Design the body of a pistol-grip air tool, 4,000 a year. It is the handle, holds the motor and carries air at 6.9 bar. Datum: barrel axis at the front face; x back, y right, z up, in mm.

- Nose: M40×1, 12 deep, pulling 6 kN.
- Motor: 34 diameter, its stack ending at x 81.8. A 2.5 key pin stands 1.6 out on top at x 17.
- Motor ports: forward air at x 29, y −3.6, reverse at x 43.4, y 10.2, both underneath. Spent air leaves on top, x 51 to 70.
- Two button valves facing forward, seats at x 31, z −37 and −55.5: M11×0.75, 24.8 deep. Each vents up to 6.2 deep, feeds the motor at 10 to 14.7 and takes supply beyond. The upper one runs the motor forward, the lower one in reverse. O-rings seal each in a 13.1 bore, 0.8 deep, and in a 9 bore beyond 14.7.
- Inlet: G1/4 at x 76, z −109.5, pointing down and 21° back. It takes the regulator block, whose O-ring seals in a 13.5 bore, 2 deep.
- Muffler: M16×1 at x 54, z −114, pointing down.

It hangs from a 2.5 wire hook. Barrel width: 50 at most.

The body needs many air connections inside a shape that fits the hand. I cast it in A356 in sand, parted on the middle plane, with a solid grip, and drill the airways. Cores for passages this narrow would be fragile, and a die is dear for 4,000 a year.

The 45 mm barrel leaves at least 2.7 mm outside the spent-air belt. A 6.5 mm drilling takes this air down to the muffler. Supply runs up a 5 mm drilling, and the feeds to the motor are 3.5 and 4.2 mm. The reverse feed turns a corner, so it is two drillings with tapped mouths for plugs. Slanted 3.5 mm drillings join the valves' vent rooms to each other, to the belt and to a 5 mm drain.

A keyway on top of the bore takes the motor's pin. The hanging eye has a 3 mm hole. Resin seals the pores, and powder coat covers the outside.

The model, in CadQuery:

```python
"""Body."""

from math import cos, radians, sin, sqrt, tan
import cadquery as cq

BARREL_D, BODY_LENGTH, BODY_CORNER, BODY_CROWN = 45, 87.3, 3, 1.3
REAMING = 0.2
MOTOR_D = 34
CYLINDER_LENGTH = 47
REAR_PLATE_T = 8
GASKET_T = 0.8
KEYWAY_W = 3.2
KEYWAY_R = 17.8
KEYWAY_END = 19
X_REAR_PLATE = 73
X_FLOOR = X_REAR_PLATE + REAR_PLATE_T + GASKET_T
X_CYLINDER = X_REAR_PLATE - CYLINDER_LENGTH
JOINT_THREAD_D = 40
JOINT_LENGTH = 12
GRIP = [
    (-12, 30.5, 85, 16, 0.9, 0.8), (-18, 30.5, 85, 16, 0.9, 0.8), (-21.5, 30.5, 85, 16, 0.9, 0.78), (-26, 30.5, 77.5, 16, 0.9, 0.78),
    (-32, 30.5, 71.5, 16, 0.9, 0.78), (-40, 30.5, 68, 16, 0.9, 0.78), (-48, 30.5, 71.5, 16, 0.9, 0.74), (-58, 30.5, 75, 16, 0.9, 0.68),
    (-64.5, 30.5, 77.5, 16, 0.9, 0.64), (-68, 36, 78.5, 15.8, 0.84, 0.62), (-71.5, 42, 79.5, 15.5, 0.72, 0.62), (-79, 46, 81, 15, 0.62, 0.62),
    (-91, 45, 83, 14.3, 0.62, 0.62), (-104, 44.5, 84, 13.5, 0.62, 0.62), (-118, 44, 84, 13, 0.62, 0.62),
]
GRIP_BOTTOM, GRIP_BLEND = -114, 3
EYE_X, EYE_Z, EYE_R, EYE_T, EYE_HOLE, EYE_HOLE_Z, EYE_BLEND = 26.5, 22.3, 6.5, 5, 3, 24.5, 3
PANEL_X, PANEL_SIZE, PANEL_DEPTH, PANEL_DRAFT = 45, (30.5, 22), 0.8, 12
BOSS_D, BOSS_HEIGHT = 22, 9
X_VALVES, VALVE_Z = 31, (-37, -55.5)
VALVE_THREAD_D = 11
BUSHING_LENGTH = 17
SEAT_D, VENT_ROOM_D, VENT_ROOM_END, CHAMBER_D, CHAMBER_DEPTH = 14.5, 11.5, 6.2, 9, 24.8
VALVE_THREAD_END, VALVE_TAP_DEPTH, VALVE_CORE, VALVE_CORE_DEPTH = 10, 11.2, 10.2, 14.7
STEM_FLANGE_T = 0.8
Z_SPRING = BUSHING_LENGTH + STEM_FLANGE_T
HEAD_SEAL_BORE = 13.1
HEAD_SEAL_DEPTH = 0.8
BLOCK_SEAL_BORE = 13.5
LEAD_IN = 0.25
LEAD_IN_LENGTH = LEAD_IN / tan(radians(30))
SUPPLY_D, SUPPLY_Y, SUPPLY_END = 5, 2.2, (50, 5.9, -36.5)
EXHAUST_D, EXHAUST_START, EXHAUST_END = 6.5, (56.8, -1, GRIP_BOTTOM), (64.6, -7, -14.5)
DRAIN_D, DRAIN_START, DRAIN_END = 5, (50, 2.5, GRIP_BOTTOM), (53.7, 2.7, -72.5)  # the idle side's own way to the muffler
LINK_D, LINK_Y = 3.5, -3.6
LINK_START, LINK_END = (X_CYLINDER, LINK_Y, -13), (44.7, LINK_Y, -33.8)  # forward air; the drill comes in through the barrel's mouth
RISER_D, RISER_Y, RISER_START, RISER_END, FLANK_Y = 4.2, 10.2, -63, -13, 15.8  # reverse air, drilled from under the valves and from the right flank
SCREW_PLUG_D = 5
SCREW_PLUG_TAPS = (5.2, 6.5)
RETURN_ANGLE, RETURN_OFFSET, RETURNS = 36, 3, ((74, 31), (278, 28))  # from the vent rooms to belt and drain: bearing round the valve, depth
BRIDGE_BEARING, BRIDGE_DEPTH = 135, 17.5  # two more meet between the valves, so that either vents through both returns
X_RISER = X_VALVES + (VALVE_THREAD_END + VALVE_CORE_DEPTH) / 2
BELT_D, BELT_X = 38, (51, 70)  # carries spent air round the cylinder
INLET_X, INLET_Z, INLET_ANGLE = 76, -109.5, 21
PIPE_THREAD_D, PIPE_CORE, INLET_DEPTH, INLET_THREAD_DEPTH = 13.16, 11.8, 17, 14.5  # ISO 228 G1/4; the regulator block goes in with thread locker
MUFFLER_X = 54
MUFFLER_THREAD_D, MUFFLER_CORE, MUFFLER_THREAD_DEPTH, MUFFLER_PORT_DEPTH = 16, 15, 9, 12  # M16 x 1


def slant(angle):
    """The direction that lies so many degrees behind straight down."""
    return cq.Vector(sin(radians(angle)), 0, -cos(radians(angle)))


def along_x(x, z=0):
    return cq.Plane(origin=(x, 0, z), xDir=(0, 1, 0), normal=(1, 0, 0))


def passage(start, end, d):
    """Start, direction, diameter and depth of a drilling."""
    way = cq.Vector(end) - cq.Vector(start)
    return cq.Vector(start), way.normalized(), d, way.Length


def air_return(z, bearing, depth):
    """A drilling that slants out of a valve's mouth."""
    outward = cq.Vector(0, cos(radians(bearing)), sin(radians(bearing)))
    start = cq.Vector(X_VALVES, 0, z) + outward * RETURN_OFFSET
    direction = cq.Vector(cos(radians(RETURN_ANGLE)), 0, 0) + outward * sin(radians(RETURN_ANGLE))
    return start, direction, LINK_D, depth


INLET = cq.Plane(origin=(INLET_X, 0, INLET_Z), xDir=(0, 1, 0), normal=slant(INLET_ANGLE))
OUTLET = cq.Plane(origin=(MUFFLER_X, 0, GRIP_BOTTOM), xDir=(-1, 0, 0), normal=(0, 0, -1))
LONG_PASSAGES = [passage((INLET_X, SUPPLY_Y, INLET_Z), SUPPLY_END, SUPPLY_D), passage(EXHAUST_START, EXHAUST_END, EXHAUST_D), passage(LINK_START, LINK_END, LINK_D)]
PLUGGED_PASSAGES = [passage((X_RISER, RISER_Y, RISER_START), (X_RISER, RISER_Y, RISER_END), RISER_D),
                    passage((X_RISER, FLANK_Y, VALVE_Z[1]), (X_RISER, 0, VALVE_Z[1]), RISER_D)]
RETURN_PASSAGES = [passage(DRAIN_START, DRAIN_END, DRAIN_D), *[air_return(z, *way) for z, way in zip(VALVE_Z, RETURNS)],
                   *[air_return(z, side * BRIDGE_BEARING, BRIDGE_DEPTH) for z, side in zip(VALVE_Z, (-1, 1))]]


def arc_radius(chord, rise):
    return (chord ** 2 / 4 + rise ** 2) / (2 * rise)


def steps(start, *rounds):
    """The outline of square steps, each given by its diameter and its end."""
    starts = [start, *[end for _, end in rounds]]
    return [row for (d, end), z in zip(rounds, starts) for row in ((d, z), (d, end))]


def turn(outline, at):
    """The solid between a turned outline and its axis, the normal of the given plane."""
    rows = [(0, outline[0][1]), *outline, (0, outline[-1][1])]
    section = cq.Workplane(cq.Plane(origin=at.origin, xDir=at.xDir, normal=at.yDir * -1)).moveTo(*rows[0])
    for (d0, z0, *_), (d1, z1, *radius) in zip(rows, rows[1:]):
        if radius:
            section = section.radiusArc((d1 / 2, z1), -radius[0])
        elif (d0, z0) != (d1, z1):
            section = section.lineTo(d1 / 2, z1)
    return section.close().revolve(360, (0, 0), (0, 1))


def drill(start, direction, d, depth):
    """A blind hole that ends in the drill's point."""
    return turn([(d, 0), (d, depth), (0, depth + 0.3 * d)], cq.Plane(origin=start, normal=direction))


BACK_D = BARREL_D - 2 * BODY_CORNER + 1
BARREL = [(BARREL_D, 0), (BARREL_D, BODY_LENGTH - BODY_CORNER), (BACK_D, BODY_LENGTH, BODY_CORNER), (0, BODY_LENGTH + BODY_CROWN, arc_radius(BACK_D, BODY_CROWN))]
X_BORE = JOINT_LENGTH + 3
BARREL_BORE = [(JOINT_THREAD_D, 0), (JOINT_THREAD_D, X_BORE), (MOTOR_D + 0.8, X_BORE), (MOTOR_D, X_BORE + 0.7), (MOTOR_D, X_FLOOR)]
BARREL_GROOVES = [(JOINT_THREAD_D + 0.3, JOINT_LENGTH, X_BORE), (BELT_D, *BELT_X)]
VALVE_CAVITY = [*steps(-2, (SEAT_D, 0), (HEAD_SEAL_BORE, HEAD_SEAL_DEPTH), (VENT_ROOM_D, VENT_ROOM_END), (VALVE_THREAD_D, VALVE_TAP_DEPTH), (VALVE_CORE, VALVE_CORE_DEPTH)),
                (CHAMBER_D + 2 * LEAD_IN, VALVE_CORE_DEPTH), *steps(VALVE_CORE_DEPTH + LEAD_IN_LENGTH, (CHAMBER_D, Z_SPRING), (CHAMBER_D - REAMING, CHAMBER_DEPTH))]


def grip_section(z, front, back, half, full_front, full_back):
    middle = (front + back) / 2

    def quarter(end, y, full):
        return [(end, 0), (end, y * full), (middle + (end - middle) * full, y), (middle, y)]

    return (
        cq.Workplane("XY", origin=(0, 0, z))
        .bezier(quarter(front, half, full_front))
        .bezier(quarter(back, half, full_back)[::-1])
        .bezier(quarter(back, -half, full_back))
        .bezier(quarter(front, -half, full_front)[::-1])
        .wire()
        .val()
    )


def smoothed(rows):
    """Cuts the corners of a table of sections."""
    return [rows[0], *[[p + (q - p) * t for p, q in zip(a, b)] for a, b in zip(rows, rows[1:]) for t in (0.25, 0.75)], rows[-1]]


def eye_plate():
    """The hanging eye, blended into its foot."""
    blend_x = sqrt((EYE_R + EYE_BLEND) ** 2 - EYE_BLEND ** 2)
    share = EYE_R / (EYE_R + EYE_BLEND)
    touch_x, touch_z = blend_x * share, EYE_BLEND * share
    return (
        cq.Workplane("XZ", origin=(EYE_X, 0, EYE_Z))
        .moveTo(1.5 * EYE_R, -EYE_R - 1)
        .lineTo(1.5 * EYE_R, 0)
        .lineTo(blend_x, 0)
        .radiusArc((touch_x, touch_z), EYE_BLEND)
        .threePointArc((0, EYE_R), (-touch_x, touch_z))
        .radiusArc((-blend_x, 0), EYE_BLEND)
        .lineTo(-1.5 * EYE_R, 0)
        .lineTo(-1.5 * EYE_R, -EYE_R - 1)
        .close()
        .extrude(EYE_T / 2, both=True, taper=5)
    )


def body_form():
    """The outside of the body, before its foot is faced."""
    barrel_axis = cq.Plane(origin=(0, 0, 0), xDir=(0, 0, 1), normal=(1, 0, 0))
    boss_axis = cq.Plane(origin=(MUFFLER_X, 0, GRIP_BOTTOM), xDir=(1, 0, 0), normal=(0, 0, -1))
    grip = cq.Solid.makeLoft([grip_section(*row) for row in smoothed(smoothed(GRIP))])
    # the blend runs where the grip meets the underside of the barrel
    joint = cq.selectors.BoxSelector((0, -BARREL_D, -BARREL_D / 2 - 1), (BODY_LENGTH, BARREL_D, 0), boundingbox=True)
    form = cq.Workplane(obj=grip).union(turn(BARREL, barrel_axis)).edges(joint).fillet(GRIP_BLEND)
    form = form.union(turn([(BOSS_D - 8, -BOSS_HEIGHT), (BOSS_D, 4 - BOSS_HEIGHT, 4), (BOSS_D, 3)], boss_axis))
    form = form.union(eye_plate())
    panels = (
        cq.Workplane("XZ", origin=(PANEL_X, -(BARREL_D / 2 - 4), 0))
        .placeSketch(cq.Sketch().rect(*PANEL_SIZE).vertices().fillet(1.5))
        .extrude(5, taper=-PANEL_DRAFT)
        .mirror("XZ", (0, 0, 0), union=True)
    )
    panel_floor_d = BARREL_D - 2 * PANEL_DEPTH
    return form.cut(panels.cut(turn([(panel_floor_d, 0), (panel_floor_d, BODY_LENGTH)], barrel_axis)))


PIPE_RELIEF_START = -2

body = body_form()
for foot in (OUTLET, INLET):
    body = body.cut(cq.Workplane(foot).rect(200, 200).extrude(50))
body = body.cut(cq.Workplane("XZ", origin=(EYE_X, BARREL_D / 2, EYE_HOLE_Z)).circle(EYE_HOLE / 2).extrude(BARREL_D))
body = body.cut(turn(BARREL_BORE, along_x(0)))
for d, start, end in BARREL_GROOVES:
    body = body.cut(turn([(d, start), (d, end)], along_x(0)))
body = body.cut(
    cq.Workplane("YZ", origin=(0, 0, MOTOR_D / 2))
    .slot2D(2 * (KEYWAY_R - MOTOR_D / 2) + KEYWAY_W, KEYWAY_W, 90)
    .extrude(KEYWAY_END)
)
for z in VALVE_Z:
    body = body.cut(turn(VALVE_CAVITY, along_x(X_VALVES, z)))
body = body.cut(turn([(PIPE_CORE, -INLET_DEPTH), (PIPE_CORE, -INLET_THREAD_DEPTH), (PIPE_THREAD_D, -INLET_THREAD_DEPTH), (PIPE_THREAD_D, 0)], INLET))
body = body.cut(turn([*steps(PIPE_RELIEF_START, (BLOCK_SEAL_BORE, -LEAD_IN_LENGTH)), (BLOCK_SEAL_BORE + 2 * LEAD_IN, 0)], INLET))
body = body.cut(turn([(MUFFLER_CORE, -MUFFLER_PORT_DEPTH), (MUFFLER_CORE, -MUFFLER_THREAD_DEPTH), (MUFFLER_THREAD_D, -MUFFLER_THREAD_DEPTH), (MUFFLER_THREAD_D, 0)], OUTLET))
for drilling in LONG_PASSAGES + PLUGGED_PASSAGES + RETURN_PASSAGES:
    body = body.cut(drill(*drilling))
for (start, way, *_), depth in zip(PLUGGED_PASSAGES, SCREW_PLUG_TAPS):
    body = body.cut(turn(steps(-15, (SCREW_PLUG_D + 0.5, 0), (SCREW_PLUG_D, depth)), cq.Plane(origin=start, normal=way)))

result = body
```
